- Closes the lower end of a sliding handle's leg and stops the handle at both ends of its travel.
- Two per robot: 4,000 a year.
- Datum: the tube's end face, on its axis; z runs up into the tube.
- Tube: 35 mm outside, 31 mm bore. A 4 mm spring pin crosses it from front to rear at z 29.
- Top stop: the end face of a plastic guide, a ring from 35.5 to 41.3 mm in diameter, which meets the tube's end at z 0.
- Bottom stop: a rubber buffer, 20 mm across, its axis 19 mm behind the leg's.
- A switch behind the tube, at z 40, must sense a 6 x 2 mm disc magnet in one of the legs.
- Two 3.5 mm cables run up through one leg.
- Load: 200 N upward on one leg at worst, and dropping on the buffer.

One plug serves both legs, with or without the magnet. It is injection moulded in acetal, which takes the knocks at both ends.

A flange 42 mm across and 4 mm thick covers the guide's whole end face, and its rear half lands on the buffer. The spigot is 49 mm long, so it reaches past the pin and the magnet. It narrows from 30.4 to 29.5 mm, which gives draft and easy entry into the 31 mm bore. The bore of at least 23 mm passes both cables.

At the pin the wall is 3.2 mm. The 200 N then press on 2 x 4 x 3.2 mm², or 8 MPa, which is low for acetal.

The magnet's hole is 5.8 mm, so the 6 mm magnet is a press fit, and the tube covers it afterwards. Both cross holes are drilled after moulding, which leaves the mould without slides.

The part in CadQuery (millimetres):

```python
"""Leg plug."""

import cadquery as cq

WALL = 3.2
LEDGE = 630
TUBE_D = 35
GUIDE_L = 18
PIN_Z = 398
MAGNET_Z = 409
CHASSIS_Z = 150
CHASSIS_T = 6
SHELF_T = 5
CROWN_T = 4
FLOOR = CHASSIS_Z + CHASSIS_T
POST_L = (LEDGE - WALL - CROWN_T - SHELF_T - FLOOR) / 2
SHELF_Z = FLOOR + POST_L


def turned(profile):
    """A round piece about z, from its (radius, z) section."""
    return cq.Workplane("XZ").polyline(profile).close().revolve(360, (0, 0, 0), (0, 1, 0))


LEG_FOOT = SHELF_Z - GUIDE_L
MAGNET_HOLE = 5.8
LEG_PLUG = [(12, -4), (20.9, -4), (21, 0), (15.2, 0), (14.75, 48), (14, 49), (11.5, 49)]
drilled = True

plug = turned(LEG_PLUG)
if drilled:
    pin = cq.Workplane("XZ").center(0, PIN_Z - LEG_FOOT).circle(4 / 2).extrude(TUBE_D, both=True)
    magnet = cq.Workplane("XZ").center(0, MAGNET_Z - LEG_FOOT).circle(MAGNET_HOLE / 2).extrude(TUBE_D)
    plug = plug.cut(pin).cut(magnet)  # the tube covers the magnet

result = plug
```
